Two main breakers feed one busbar, never both at once. Design the conductor that joins like poles of the two and passes 225 A on to the busbar.

Put the datum at the centre of the busbar's joint. The breakers' connecting bars come down behind your piece, centred 54.5 mm to the left and 63.5 mm to the right. Each is 25 wide and brings an M10 stud through from the back. The busbar, also 25 wide, lies across the front at the datum, with an 11 mm hole, and needs an M10 fastening there.

All three nuts are tightened to 30 N m from the front; nobody can reach behind. Keep the current density under 2 A/mm². Surfaces must stay sound in warm indoor air for decades. Volume is 400 a year.

At 2 A/mm², 225 A needs 112.5 mm². The neighbours are 25 wide, so 25 x 5 flat copper fits: 125 mm², 1.8 A/mm², and square laps of 25 x 25. The longer arm loses only about 0.45 W (63.5 mm, 8.9 µΩ).

The bar is straight, so it is sawn from stock to 143 mm, which ends it flush with the outer edges of both connecting bars. Drilling is the only other shaping, and no tool has to be paid for.

The end holes are 11 mm, clearance for the M10 studs that arrive from behind. The middle hole is different. No one can hold a bolt head at the back, so it is reamed to 10 mm as the seat of a knurled press-in stud. The busbar then drops over that stud and its nut goes on from the front.

Tin plating keeps the joint faces from oxidising.

The part in build123d (millimetres):

```python
"""Cross bar A."""

from build123d import *

CLEAR = {4: 4.5, 5: 5.5, 6: 6.6, 8: 9, 10: 11}  # clearance holes by thread
MAIN_X = 59
MAIN_POLE = 35
BAR_WIDTH, BAR_THICK = 25, 5
LAP_STUD = 10
BUS_X = 22
SIDES = (-1, 1)
POLE_A_XS = [i * MAIN_X - MAIN_POLE / 2 for i in SIDES]
CROSS_A_ARMS = [x + BUS_X for x in POLE_A_XS]  # from a cross bar's middle lap to its end laps
UP = (Align.CENTER, Align.CENTER, Align.MIN)


def cross_bar(left, right):
    """Joins like poles of the two mains; the origin is at the seat of the busbar's stud."""
    with BuildPart() as bar:
        with Locations(((left + right) / 2, 0)):
            Box(right - left + BAR_WIDTH, BAR_WIDTH, BAR_THICK, align=UP)
        Hole(LAP_STUD / 2)
        with Locations((left, 0), (right, 0)):
            Hole(CLEAR[LAP_STUD] / 2)
    return bar.part


result = cross_bar(*CROSS_A_ARMS)
```
